- On each side of a skid landing gear, this part ties the front leg to the rear one partway up.
- The legs are round tubes of quenched and tempered 42CrMo4 steel, 40 mm outside. At this height their axes are 1,481 mm apart, and each leans 11.3° toward the other going up. Legs and this part lie in one plane.
- Along its length: 1.5 kN, as the leaning legs try to spread in a 5 g landing.
- Across it: 700 N at mid-length, from someone leaning on it or lifting by it.
- Permanent joints, mud and rain.
- Number a year: 100.

Handling, not landing, sets the size. With 700 N at the middle of 1,481 mm the moment is 259 N m. A 38 x 1.5 round tube has a section modulus of 1,510 mm³, so it sees 172 MPa, about half the yield of S355. The landing load adds only 9 MPa.

At 38 mm the tube is just narrower than the 40 mm leg, so its end can saddle round the leg and be welded all the way. The leg's 42CrMo4 would harden and crack beside a weld laid cold, so the joint is preheated to about 250 °C, TIG-welded and left to cool slowly under a blanket. Each saddle is cut with a 40.1 mm hole saw, set 11.3° off square to follow the leg's lean. The two cuts mirror each other, and their centres are 1,481 mm apart. The rail stays straight, with no bends or holes.

The part in CadQuery (millimetres):

```python
"""Side rail."""

import math
import cadquery as cq

TRACK = 1560
SKID = (40, 2)
LEG = (40, 3)
ARCH_Z, ARCH_SPAN, FOOT_SPAN, SHOULDER_X = 520, 1380, 1600, 545
RAIL, RAIL_UP = (38, 1.5), 298  # measured up the side, from the skid
HOLE_SAW = {38: 25.4 * (1 + 1 / 2), 40: 25.4 * (1 + 37 / 64)}

SKID_Z = SKID[0] / 2
SIDE_L = math.hypot(TRACK / 2 - SHOULDER_X, ARCH_Z - SKID_Z)  # skid, legs, rail and braces of a side lie in one plane
LEAN = (FOOT_SPAN - ARCH_SPAN) / 2 / SIDE_L  # of a leg towards the middle, per mm up the side


def round_tube(size, z0, z1):
    return (
        cq.Workplane("XY", origin=(0, 0, z0))
        .circle(size[0] / 2)
        .circle(size[0] / 2 - size[1])
        .extrude(z1 - z0)
    )


def notch(point, way, d):
    """The cutter that saddles a tube onto one of diameter d."""
    return (
        cq.Workplane(cq.Plane(origin=point, xDir=(1, 0, 0), normal=way))
        .circle(HOLE_SAW[d] / 2)
        .extrude(100, both=True)
    )


# The rail runs along z between the axes of the legs, with the way up the side along -y
length = FOOT_SPAN - 2 * LEAN * RAIL_UP

result = (
    round_tube(RAIL, 4, round(length) - 4)
    .cut(notch((0, 0, 0), (0, -1, LEAN), LEG[0]))
    .cut(notch((0, 0, length), (0, -1, -LEAN), LEG[0]))
)
```
